- Leads fresh sea water past two sensors in a flooded towed vehicle, from 5 knots up, and out through the floor.
- Datum: y forward from the tail, z up from the belly line, x from the middle.
- Water arrives from forward in a 40 mm pipe, 2.4 wall, at x 0, z 101. The pipe must come out on board.
- Sensors: 48 mm diameter, along y at x ±28, z 60. Their sensing ends are at y 545 and 510. The longer one, at x +28, ends in an open guard with windows 20 wide at top, bottom and both sides, from y 498 to 536.
- They lie in a cradle that ends at y 474, top z 92, held by two M6 screws at x ±62, y 464, which can hold this piece too.
- Floor: z 2 to 12, with two 33 mm holes at x ±28, y 534.
- Room: payload space starts at y 558. Pressure housings leave 163 mm between them, and 142 from y 512 to 532.
- 12 a year.

The water must turn down from the pipe, spread over two sensors and leave by two holes, all within about 80 mm. That is a bent, hollow shape, and at 12 a year a mould makes no sense. I print it in PA12 as one piece.

The chamber is a flat oval, 112 × 56 inside and 65 long, with 3 mm walls. It leaves 4 mm round each sensor, but 2.6 where the pipe's socket dips in beside the longer one. The elbow keeps the pipe's 35.2 bore. The two outlets, 26 each, have 1,062 mm² together against 973 at the inlet, so they don't choke it. The longer sensor's guard lies 4 mm over one of them: the gap round the rim gives 327 mm² and the guard's lower window some 270 more, still over that hole's 531. Even 0.5 m/s in the pipe brings half a litre a second, and the chamber holds less than 0.4.

The back wall is 10 thick, with 48.6 holes that guide the sensors and let little water by. The pipe enters a socket 24 deep; its front 14 mm is a slit collar that one M5 screw closes, so the pipe comes out easily. Two 4 mm ears go under the cradle's screws. The front ends at y 556.

CAD program (build123d, mm):

```python
"""Flow cell."""

from build123d import *

LOW_ROW_Z = 20
STATIONS = [116 + 174 * k for k in range(5)]
LID_Z = 200
BAR = 16
BAR_SADDLE_X = 62
FLOOR_Z = 2
FAIRING_Z = (LID_Z + FLOOR_Z) / 2
BAY_FROM = 558
SENSOR_D = 48
SENSOR_X = 28
CRADLE_W, CRADLE_H, CRADLE_T = 146, 64, 20
SENSOR_Z = LOW_ROW_Z + BAR / 2 + CRADLE_H / 2
CELL_FROM, CELL_TO, CELL_BACK, CELL_R, CELL_WALL, CELL_EAR_T = 478, BAY_FROM - 2, 10, 28, 3, 4
CELL_ELBOW_Y, CELL_MOUTH_Y, CELL_SOCKET, CELL_COLLAR, CELL_SLIT, CELL_LUG = 506, CELL_TO, 24, 14, 2, (9, 37, 30)
OUTLET_D, OUTLET_Y = 32, 534
DUCT_D = 40
DUCT_WALL = 2.4
DUCT_FROM = CELL_MOUTH_Y - CELL_SOCKET
CLEAR = {3: 3.4, 4: 4.5, 5: 5.5, 6: 6.6, 8: 9}
ON_FLOOR = (Align.CENTER, Align.CENTER, Align.MIN)
HANGING = (Align.CENTER, Align.CENTER, Align.MAX)
UP = (0, 0, 1)
HANDS = (1, -1)  # starboard, port


def hole(at, along, d, depth, through=True, **more):
    """A drilled hole. more: counterbore (d, depth), countersink (d at the face), ream."""
    return dict(at=tuple(at), along=tuple(along), d=d, depth=depth, through=through, **more)


def cut_holes(holes):
    for h in holes:
        with Locations(Plane(h["at"], z_dir=-Vector(h["along"]))):
            Cylinder(h["d"] / 2, h["depth"], align=HANGING, mode=Mode.SUBTRACT)
            if not h["through"] and not h.get("flat"):
                with Locations((0, 0, -h["depth"])):
                    Cone(0, h["d"] / 2, 0.3 * h["d"], align=HANGING, mode=Mode.SUBTRACT)
            if "tap" in h:
                Cylinder(h["tap"] / 2, h["tap_depth"], align=HANGING, mode=Mode.SUBTRACT)
            if "counterbore" in h:
                Cylinder(h["counterbore"][0] / 2, h["counterbore"][1], align=HANGING, mode=Mode.SUBTRACT)
            if "countersink" in h:
                Cone(h["d"] / 2, h["countersink"] / 2, (h["countersink"] - h["d"]) / 2, align=HANGING, mode=Mode.SUBTRACT)


OUTLETS = [(s * SENSOR_X, OUTLET_Y) for s in HANDS]
CRADLE_TOP = SENSOR_Z + CRADLE_H / 2
CRADLE_SCREWS = [(s * BAR_SADDLE_X, y) for y in STATIONS[1:3] for s in HANDS]
CELL_SCREW = (CELL_MOUTH_Y - CELL_COLLAR / 2, FAIRING_Z + CELL_LUG[2])


def cell_body(grow, mode):
    """The water's way: duct, elbow, chamber and both outlets, with a wall of grow, or twice that round duct and elbow."""
    bore_r = DUCT_D / 2 - DUCT_WALL + 2 * grow
    with BuildSketch(Plane.XZ.offset(-CELL_FROM - (0 if grow else CELL_BACK))) as chamber:
        with Locations((0, SENSOR_Z)):
            SlotCenterToCenter(2 * SENSOR_X, 2 * (CELL_R + grow))
    extrude(chamber.sketch, CELL_TO - CELL_FROM - (0 if grow else CELL_BACK + CELL_WALL), dir=(0, 1, 0), mode=mode)
    with BuildLine(Plane.YZ, mode=Mode.PRIVATE) as way_in:
        FilletPolyline((CELL_MOUTH_Y, FAIRING_Z), (CELL_ELBOW_Y, FAIRING_Z), (CELL_ELBOW_Y, SENSOR_Z), radius=DUCT_D / 2 + 2 * CELL_WALL)
    with BuildSketch(Plane.XZ.offset(-CELL_MOUTH_Y)) as mouth:
        with Locations((0, FAIRING_Z)):
            Circle(bore_r)
    sweep(mouth.sketch, way_in.line, mode=mode)
    with Locations(*[(*p, FLOOR_Z) for p in OUTLETS]):
        Cylinder(OUTLET_D / 2 - CELL_WALL + grow, SENSOR_Z - FLOOR_Z, align=ON_FLOOR, mode=mode)


with BuildPart() as cell:
    cell_body(CELL_WALL, Mode.ADD)
    with Locations((0, CELL_FROM + CELL_BACK, CRADLE_TOP + CELL_EAR_T)):  # ears under the cradle's screws, and their web
        Box(CRADLE_W, CELL_FROM + CELL_BACK - STATIONS[2] + CRADLE_T / 2, CELL_EAR_T, align=(Align.CENTER, Align.MAX, Align.MAX))
        Box(2 * (SENSOR_X + CELL_R), CELL_BACK, CRADLE_H / 2, align=(Align.CENTER, Align.MAX, Align.MAX))
    with Locations((0, CELL_MOUTH_Y, FAIRING_Z)):  # lugs of the duct's clamp
        Box(2 * CELL_LUG[0], CELL_COLLAR, CELL_LUG[1], align=(Align.CENTER, Align.MAX, Align.MIN))
    cell_body(0, Mode.SUBTRACT)
    with Locations(Plane((0, DUCT_FROM, FAIRING_Z), z_dir=(0, 1, 0))):  # the duct's socket, closed all round over the chamber
        Cylinder(DUCT_D / 2 + CELL_WALL, CELL_SOCKET, align=ON_FLOOR)
    with Locations((0, CELL_MOUTH_Y, FAIRING_Z)):
        Box(CELL_SLIT, CELL_COLLAR, CELL_LUG[1], align=(Align.CENTER, Align.MAX, Align.MIN), mode=Mode.SUBTRACT)
    with Locations((0, CELL_MOUTH_Y - CELL_COLLAR, FAIRING_Z)):  # frees the collar's upper half
        Box(CRADLE_W, CELL_SLIT, CELL_LUG[1], align=(Align.CENTER, Align.MAX, Align.MIN), mode=Mode.SUBTRACT)
    cut_holes([hole((0, CELL_MOUTH_Y, FAIRING_Z), (0, -1, 0), DUCT_D + 0.2, CELL_SOCKET, countersink=DUCT_D + 2), hole((CELL_LUG[0], *CELL_SCREW), (-1, 0, 0), CLEAR[5], 2 * CELL_LUG[0])])
    cut_holes([hole((s * SENSOR_X, CELL_FROM, SENSOR_Z), (0, 1, 0), SENSOR_D + 0.6, CELL_BACK, countersink=SENSOR_D + 2.6) for s in HANDS])
    cut_holes([hole((*p, CRADLE_TOP), UP, CLEAR[6], CELL_EAR_T) for p in CRADLE_SCREWS[2:]])

result = cell.part
```
